- Fixed axle of a robot's driven wheel; motor and gear sit on it, and their lead comes through it.
- Datum: the suspension's mounting face, outward positive. It has a 12 mm pilot bore, 6.5 mm deep, and four M4 screws on a 25 x 13 mm rectangle. The collar of the lead's rubber bush fills the bottom 2.5 mm of that bore.
- Along the axle: bearing 17 x 30 x 7 from 9.5; stator mount, 17 mm bore, 16.5 to 29, with a 3 x 3 x 8 key at 23; two bearings 12 x 21 x 5 from 31 to 41, then a 1 mm circlip; gear carrier with a 9.04 mm square hole, 52.5 to 61.2, held by an M5 end screw, with the wheel's outer bearing round it at 59.
- A 7 mm lead enters at the mounting face. Its four 2.2 mm cores leave sideways at 21, opposite the key.
- Wheel, 152 mm, centred at 36: 180 N upward, within 14 mm of that; 105 N sideways at the floor. The carrier's torque is 9.9 N m.
- 400 a year.

Everything on this axle must run true to one line, so I turn it from C45 with both bearing seats in one set-up. Key seat, side slot and square are milled afterwards.

A 37 mm flange, 6.5 mm thick, takes the four M4 threads, with a 4 mm pilot in front. A 20 mm collar stops the first bearing; then come the 17 and 12 mm seats and the circlip's groove.

The 9 mm bore ends 24.75 mm out. A slot 7.5 mm wide and 10 mm long lets the cores leave opposite the key. Beyond it the axle is solid up to the end screw's thread.

The outer hub bearing, at 59, sees (180 x 37 + 105 x 76) / 46 = 318 N. At the 12 mm step that bends the axle to 318 x 30.5 / 170 = 57 MPa, and the slot's section sees about the same. The 9 mm square carries 9.9 N m at some 70 MPa, round its M5 thread. C45 yields at 300 MPa or more.

The model, in build123d:

```python
"""Axle. z runs outward from the middle of the wheel, so the mounting face is at z = -36."""

from build123d import *

CORNERS = [(-1, -1), (-1, 1), (1, -1), (1, 1)]  # end, side
LEAD_IN = 0.5
INNER_BEARING = (17, 30, 7)
ROTOR_BEARING = (12, 21, 5)
INNER_BEARING_Z = -26.5
ROTOR_BEARING_Z = -5
FLANGE_D, FLANGE_Z, FLANGE_T, FLANGE_BOLTS = 37, -36, 6.5, (25, 13)
PILOT_D, PILOT_L, COLLAR_D, AXLE_BORE, AXLE_STEP_Z, AXLE_END_Z = 12, 4, 20, 9, -7.5, 25.2
LEAD_W = 7.5
LEAD_Z = -15
LEAD_SLOT = 10
KEY_W = 3
KEY_L = 8
KEY_Z = -13
KEY_SEAT = 1.8
CLIP_GROOVE_D = 11.5
CLIP_GROOVE_W = 1.1
FLATS = 9
FLATS_Z = 16.5
AXLE_THREAD = 10
CLIP_Z = ROTOR_BEARING_Z + 2 * ROTOR_BEARING[2]
AXLE_BORE_END = LEAD_Z + LEAD_W / 2
HANGING = (Align.CENTER, Align.CENTER, Align.MAX)


def four(x, y):
    return [(end * x, side * y) for end, side in CORNERS]


def outline(points):
    """A polygon's points in counter-clockwise order, whichever way round they run."""
    area = sum(a[0] * b[1] - b[0] * a[1] for a, b in zip(points, [*points[1:], points[0]]))
    return list(points) if area > 0 else list(points)[::-1]


def turned(profile):
    """A solid of revolution about z from points (diameter, z)."""
    with BuildPart(mode=Mode.PRIVATE) as body:
        with BuildSketch(Plane.XZ):
            Polygon(*outline([(d / 2, z) for d, z in profile]), align=None)
        revolve(axis=Axis.Z)
    return body.part


def tapped(d, depth, pitch):
    """A blind tapped hole from z = 0 down: the thread, and the drill's further depth and point."""
    core = d - pitch
    floor = -depth - 3 * pitch
    return turned([(0, 0), (d, 0), (d, -depth), (core, -depth), (core, floor), (0, floor - 0.3 * core)])


def flange_bolts():
    return four(FLANGE_BOLTS[0] / 2, FLANGE_BOLTS[1] / 2)


def axle_profile():
    """The outside from the pilot to the tip."""
    c, big, small = LEAD_IN, INNER_BEARING[0], ROTOR_BEARING[0]
    pilot, back = PILOT_D - 0.04, FLANGE_Z + FLANGE_T
    return [(pilot - 2 * c, FLANGE_Z - PILOT_L), (pilot, FLANGE_Z - PILOT_L + c), (pilot, FLANGE_Z), (FLANGE_D, FLANGE_Z), (FLANGE_D, back - c),
            (FLANGE_D - 2 * c, back),
            (COLLAR_D, back), (COLLAR_D, INNER_BEARING_Z), (big, INNER_BEARING_Z), (big, AXLE_STEP_Z - c), (big - 2 * c, AXLE_STEP_Z),
            (small, AXLE_STEP_Z), (small, AXLE_END_Z - c), (small - 2 * c, AXLE_END_Z)]


def lead_slot(length):
    """The cores' way, seen from x, which points down in the robot. It runs so far inboard from the end of the axle's bore."""
    with BuildSketch(Plane.YZ, mode=Mode.PRIVATE) as slot:
        with Locations((0, AXLE_BORE_END - length / 2)):
            SlotOverall(length, LEAD_W, rotation=90)
    return slot.sketch


def axle_key_slot():
    with BuildSketch(Plane.YZ.offset(KEY_SEAT - INNER_BEARING[0] / 2), mode=Mode.PRIVATE) as slot:
        with Locations((0, KEY_Z)):
            SlotOverall(KEY_L, KEY_W, rotation=90)
    return slot.sketch


seat = INNER_BEARING[0]
with BuildPart() as axle:
    add(turned([(0, AXLE_BORE_END + 0.3 * AXLE_BORE), (AXLE_BORE, AXLE_BORE_END), (AXLE_BORE, FLANGE_Z - PILOT_L), *axle_profile(),
                (0, AXLE_END_Z)]))
    with Locations((0, 0, CLIP_Z)):
        add(turned([(CLIP_GROOVE_D, 0), (seat, 0), (seat, CLIP_GROOVE_W), (CLIP_GROOVE_D, CLIP_GROOVE_W)]), mode=Mode.SUBTRACT)
    with Locations((0, 0, AXLE_END_Z)):
        add(tapped(5, AXLE_THREAD, 0.8), mode=Mode.SUBTRACT)
    with Locations(Pos(Z=FLANGE_Z) * Rot(X=180)), Locations(*flange_bolts()):
        Cylinder(4 / 2, FLANGE_T, align=HANGING, mode=Mode.SUBTRACT)
    extrude(lead_slot(LEAD_SLOT), amount=seat, mode=Mode.SUBTRACT)
    extrude(axle_key_slot(), amount=-KEY_W, mode=Mode.SUBTRACT)
    with BuildSketch(*[Plane.XZ.rotated((0, 0, 90 * k)) for k in range(4)]):
        Polygon((FLATS / 2, FLATS_Z), (seat, FLATS_Z), (seat, AXLE_END_Z), (FLATS / 2 - LEAD_IN, AXLE_END_Z), (FLATS / 2, AXLE_END_Z - LEAD_IN),
                align=None)
    extrude(amount=seat, both=True, mode=Mode.SUBTRACT)

result = axle.part
```
